A bell jar hangs from a lifting column at one side and could swing about it. A fixed upright rod stops that, and this part ties the jar to the rod.

From the jar's axis: the wall is at 254 (304 stainless, 4 thick) and the rod's axis at 305. The rod is 22 thick and runs in a bronze bush, 28.04 outside and 20 long under a collar of 36, which your part holds. The collar's underside sits 112 above the jar's foot plane.

Beside the place runs an upright water channel, 7 high on the wall. Its near edge is 12.7 from the line between jar axis and rod.

Somebody pushing the jar's far side with 200 N acts 629 from the column; the rod is 410 from it, so it takes 200 × 629 / 410 = 307 N. The jar travels 530. Room air, 25 a year.

The job is a short arm with an eye, in one plane, so it is cut from 12 mm 304 plate and welded to the jar's 304 wall. Its end is cut to the wall's 254 radius.

The water channel decides the outline. Near the wall the arm is only 20 wide, which leaves 2.7 to the channel. It widens to 44 from about 275 outward, well beyond the channel's back at about 261. There it gives the bush 8 mm of metal at each side and carries the whole of its 36 collar.

The bore is 28, and the bush presses in with 0.04 of interference. It is bored after cutting, since a cut edge isn't true enough for a press fit.

If all 307 N came crosswise, the arm's root at the wall, 51 from the rod, would see 307 × 51 / (12 × 20² / 6) = 20 MPa. That is a tenth of what 304 stands.

CAD program (FreeCAD, mm):

```python
"""Guide lug. The origin is on the rod's axis at the lug's underside, 100 above the jar's foot plane; the jar's axis is at x = -305."""

import FreeCAD as App
import Part
from FreeCAD import Vector

JAR_R = 254
GUIDE_R = 305
GUIDE_BUSH_D = 28


def prism(points, start, end):
    """Extrudes an outline along z. Points are (x, y) corners; a third number rounds that corner."""
    corners = [Vector(p[0], p[1], start) for p in points]
    solid = Part.Face(Part.makePolygon(corners + corners[:1])).extrude(Vector(0, 0, end - start))
    for radius in sorted({p[2] for p in points if len(p) == 3}):
        middles = [Vector(p[0], p[1], (start + end) / 2) for p in points if p[2:] == (radius,)]
        edges = [e for e in solid.Edges if any(e.CenterOfMass.distanceToPoint(m) < 1e-4 for m in middles)]
        solid = solid.makeFillet(radius, edges)
    return solid


lug = prism([(-60, -10), (-28, -10, 4), (-20, -22, 4), (22, -22, 12), (22, 22, 12), (-20, 22, 4), (-28, 10, 4), (-60, 10)], 0, 12)
lug = lug.cut(Part.makeCylinder(JAR_R, 12, Vector(-GUIDE_R, 0, 0)))
lug = lug.cut(Part.makeCylinder(GUIDE_BUSH_D / 2, 12))

result = lug
Part.show(result)
```
